- Makes a fan push all its air, about 680 m³/h, through the condenser behind it.
- Datum: the fan's axis (y = z = 0) and the condenser's front face (x = 0, rearward positive); z is up.
- Condenser: y = -140 to 235, z = -136 to 142. Its 1 mm end sheets reach forward to x = -21, with pilot holes for 4.2 screws at x = -12, z = -54 and 106.
- An inlet ring, rim 264, throat 237 outside, is welded on at x = -47.
- Sump: floor at z = -138, water at -131. Water must reach the fan from the front.
- A 12 mm drain tube, already fitted, passes at y = -105, z = -122; the part is lowered over it.
- A brace is screwed on at y = 100, z = 129, and a level probe at y = 168, z = -96. Three tie mounts need 4.8 holes.
- Cabinet roof at z = 146. Wet, warm air; 300 a year.

The shroud is an open box: a front plate, two sides and a roof, folded from one laser-cut blank of 1 mm galvanised sheet. Zinc is enough against the spray, and the ring can be spot-welded to it.

The sides are 44 mm deep. They lap the outside of the condenser's end sheets by 18 mm and are screwed there, stopping 3 mm short of the fin face. The roof is longer, 69 mm, so it lies 22 mm over the coil and closes the gap above the fins.

The plate's lower edge stands 4 mm above the sump's floor. Water flows under it to the fan, and at the normal level the edge dips 3 mm into the water, which shuts the gap to air.

A hole of 245 mm clears the ring's rounded throat and leaves its 264 mm rim to weld on. A slot, 16 mm wide and open at the bottom, lets the shroud come down over the drain tube.

The part in FreeCAD (millimetres):

```python
"""Shroud. The axes run as in the brief, but its datum lies at x = 387, y = -55, z = 304 here."""

import math
import FreeCAD as App
import Part
from FreeCAD import Vector

THIN = 1.0  # cooler
THIN_BEND = 2 * THIN
PILOT = 3.2
CLEAR_4 = 4.5
TIE_MOUNT_HOLE = 4.8
STEP_Z = 165
TAB_HOLE = 12
SHROUD_TIE_Z, SWITCH_TIE_AT = (330, 405), (165, 295)  # beside the compressor
SUMP_Z = STEP_Z + THIN
HIGH_WATER_Z = 176
PROBE_Y = 113
PROBE_REACH = 32
DRAIN_TUBE_Y = -160
DRAIN_SLOT, DRAIN_SLOT_Z = 16, 190  # in what is lowered over the tube: its width, and the middle of its arch
COIL_Y = -195
CONDENSER_X = 387
CONDENSER_LENGTH = 375
CONDENSER_END = COIL_Y + CONDENSER_LENGTH
FAN_Y, FAN_Z = -55, 304
INSIDE_TOP = 448
SHROUD_X, SHROUD_SCREW_X, SHROUD_SCREW_Z = 340, 375, (250, 410)
SHROUD_GAP, SHROUD_LAP = 4, 22  # water runs under it to the fan; its roof lies over the coil
ORIFICE_D = 235
ORIFICE_BELL = 4
BRACE_Y = 45
BRACE_Z = 445
SENSOR_PASS_Y = 116
X, Y, Z = Vector(1, 0, 0), Vector(0, 1, 0), Vector(0, 0, 1)

SHROUD_SIDES = {-1: COIL_Y - 2 * THIN, 1: CONDENSER_END + 2 * THIN}
SCREWS = {
    "brace": [Vector(SHROUD_X, BRACE_Y, BRACE_Z - TAB_HOLE)],
    "shroud": [Vector(SHROUD_SCREW_X, y, z) for y in SHROUD_SIDES.values() for z in SHROUD_SCREW_Z],
    "sump probe": [Vector(SHROUD_X, PROBE_Y, HIGH_WATER_Z + PROBE_REACH)],
}
TIE_MOUNTS = {
    "switch": [Vector(SHROUD_X, *SWITCH_TIE_AT)],
    "shroud": [Vector(SHROUD_X, SENSOR_PASS_Y, z) for z in SHROUD_TIE_Z],
}


def holes(points, out, d, reach=6):
    return [Part.makeCylinder(d / 2, 2 * reach, point - out * reach, out) for point in points]


def flange(start, end, back, rise, length, t):
    """A square fold. Its outside corner runs from start to end; the sheet lies toward back and the flange stands toward rise."""
    r = 2 * t
    outer, inner = r - r * math.sqrt(0.5), r - (r - t) * math.sqrt(0.5)

    def at(u, v):
        return start + back * u + rise * v

    edges = [
        Part.Arc(at(r, 0), at(outer, outer), at(0, r)).toShape(),
        Part.makeLine(at(0, r), at(0, length)),
        Part.makeLine(at(0, length), at(t, length)),
        Part.makeLine(at(t, length), at(t, r)),
        Part.Arc(at(t, r), at(inner, inner), at(r, t)).toShape(),
        Part.makeLine(at(r, t), at(r, 0)),
    ]
    return Part.Face(Part.Wire(edges)).extrude(end - start)


def drain_slot():
    """A slot from the sump's floor up, with an arch over the drain tube."""
    r = DRAIN_SLOT / 2
    left, right = DRAIN_TUBE_Y - r, DRAIN_TUBE_Y + r
    a, b = Vector(SHROUD_X, left, SUMP_Z), Vector(SHROUD_X, right, SUMP_Z)
    c, d = Vector(SHROUD_X, right, DRAIN_SLOT_Z), Vector(SHROUD_X, left, DRAIN_SLOT_Z)
    arch = Part.Arc(c, Vector(SHROUD_X, DRAIN_TUBE_Y, DRAIN_SLOT_Z + r), d).toShape()
    wire = Part.Wire([Part.makeLine(a, b), Part.makeLine(b, c), arch, Part.makeLine(d, a)])
    return Part.Face(wire).extrude(X * THIN)


web, low = [y - way * THIN_BEND for way, y in SHROUD_SIDES.items()], SUMP_Z + SHROUD_GAP
top = INSIDE_TOP - THIN_BEND

shroud = Part.makeBox(THIN, web[1] - web[0], top - low, Vector(SHROUD_X, web[0], low))
orifice = Part.makeCylinder(ORIFICE_D / 2 + THIN + ORIFICE_BELL, THIN, Vector(SHROUD_X, FAN_Y, FAN_Z), X)
shroud = shroud.cut([orifice, drain_slot()])

flanges = [
    flange(Vector(SHROUD_X, y, low), Vector(SHROUD_X, y, top), Y * -way, X, CONDENSER_X - SHROUD_X - 3, THIN)
    for way, y in SHROUD_SIDES.items()
]
flanges.append(flange(Vector(SHROUD_X, web[0], INSIDE_TOP), Vector(SHROUD_X, web[1], INSIDE_TOP),
                      Z * -1, X, CONDENSER_X - SHROUD_X + SHROUD_LAP, THIN))
shroud = shroud.fuse(flanges).removeSplitter()

shroud = shroud.cut(
    holes(SCREWS["shroud"], Y, CLEAR_4)
    + holes(SCREWS["brace"], X, CLEAR_4)
    + holes(SCREWS["sump probe"], X, PILOT)
    + holes(TIE_MOUNTS["switch"] + TIE_MOUNTS["shroud"], X, TIE_MOUNT_HOLE)
)

result = shroud
Part.show(result)
```
